Please cover the pivot of our kitchen scissors, so that fingers and food stay off the spring and rivet.

Heights are from the outer face of the blade below, which turns under this part and must not rub on it. A nylon washer, 12 mm across and 1 mm thick, lies on that blade. On it a steel washer, 14 mm across and 0.8 mm thick, has its underside at 1.0 mm; its rim is free all round and is the only thing to hold on to. On it sits a disc spring, 12.5 mm across. The rivet's head is 10.5 mm across, with its rim at 3.4 mm and its crown at 4.2 mm. The handles come no nearer than 16 mm to the axis, and the part may stand up to 12 mm high.

It carries no working load, only knocks and a dishwasher at 70 °C. It goes on last, by a straight push. We need 200,000 a year, at very little cost.

With only the washer's rim to hold, a snap fit needs no other piece. Polypropylene stretches over the rim and bears the dishwasher.

- **Snap:** the mouth is 14 mm across and narrows to a 13.4 mm bead, then opens into a 0.8 mm groove for the washer. Passing the rim stretches the bead by 0.6 / 13.4 = 4.5%, little enough for it to be pushed off the mould's core too.
- **Gap:** the groove holds the cap 0.2 mm above the turning blade.
- **Inside:** the ceiling is 4.6 mm above the blade, 0.4 mm over the rivet's crown.
- **Outside:** a low dome, 19 mm across and 5.7 mm high, with a 2.5 mm rounded shoulder and 3° of draft. The top is 1.3 mm thick.

It is injection moulded, with the gate at the rim, away from the visible top.

The model, in FreeCAD:

```python
"""Pivot cap. Hollow, with a lead-in, a bead and a groove for the washer.
z = 0 is the cap's rim, 0.2 mm above the blade's outer face; WASHER_Z and CAP_Z count from the blade's inner face."""

from math import atan2, hypot, radians, tan
import FreeCAD as App
import Part
from FreeCAD import Vector

BLADE_T = 2.5
THRUST_T = 1
WASHER_D = 14
WASHER_T = 0.8
WASHER_Z = BLADE_T + THRUST_T
CAP_D, CAP_H, CAP_SIDE, CAP_R, CAP_DRAFT, CAP_GAP = 19, 5.7, 3.8, 2.5, 3, 0.2
CAP_WALL, BEAD, BEAD_RAMP = 1.3, 0.3, 0.25
CAP_Z = BLADE_T + CAP_GAP


def crown_middle(top, end):
    """The middle of the arc that leaves top level and comes down to end."""
    run, drop = end[0] - top[0], top[1] - end[1]
    half_chord = hypot(run, drop) / 2
    return (top[0] + half_chord, top[1] - half_chord * tan(atan2(drop, run) / 2))


def turned_dome(profile, radius):
    """Revolve a profile of (r, z) points, crowned from its last point to its first, and round the crown's edge."""
    top, end = profile[0], profile[-1]
    points = [Vector(r, 0, z) for r, z in profile]
    middle = crown_middle(top, end)
    crown = Part.Arc(points[-1], Vector(middle[0], 0, middle[1]), points[0]).toShape()
    face = Part.Face(Part.Wire(Part.makePolygon(points).Edges + [crown]))
    dome = face.revolve(Vector(0, 0, 0), Vector(0, 0, 1), 360)
    crown_edges = [e for e in dome.Edges if all(abs(v.Z - end[1]) < 1e-4 for v in e.Vertexes)]
    return dome.makeFillet(radius, crown_edges)


def cap_form():
    """The whole dome, standing on z = 0."""
    top = (0, CAP_H)
    rim = (CAP_D / 2 - CAP_SIDE * tan(radians(CAP_DRAFT)), CAP_SIDE)
    return turned_dome([top, (0, 0), (CAP_D / 2, 0), rim], CAP_R)


form, groove, low = cap_form(), WASHER_D / 2, WASHER_Z - CAP_Z
bore, high, ceiling = groove - BEAD, low + WASHER_T, (0, CAP_H - CAP_WALL)
eave = (bore - CAP_WALL * tan(radians(CAP_DRAFT)), CAP_SIDE - CAP_WALL / 3)
hollow = turned_dome(
    [ceiling, (0, 0), (groove, 0), (bore, low - BEAD_RAMP), (groove, low), (groove, high), (bore, high), eave],
    CAP_WALL / 2,
)

result = form.cut(hollow)
Part.show(result)
```
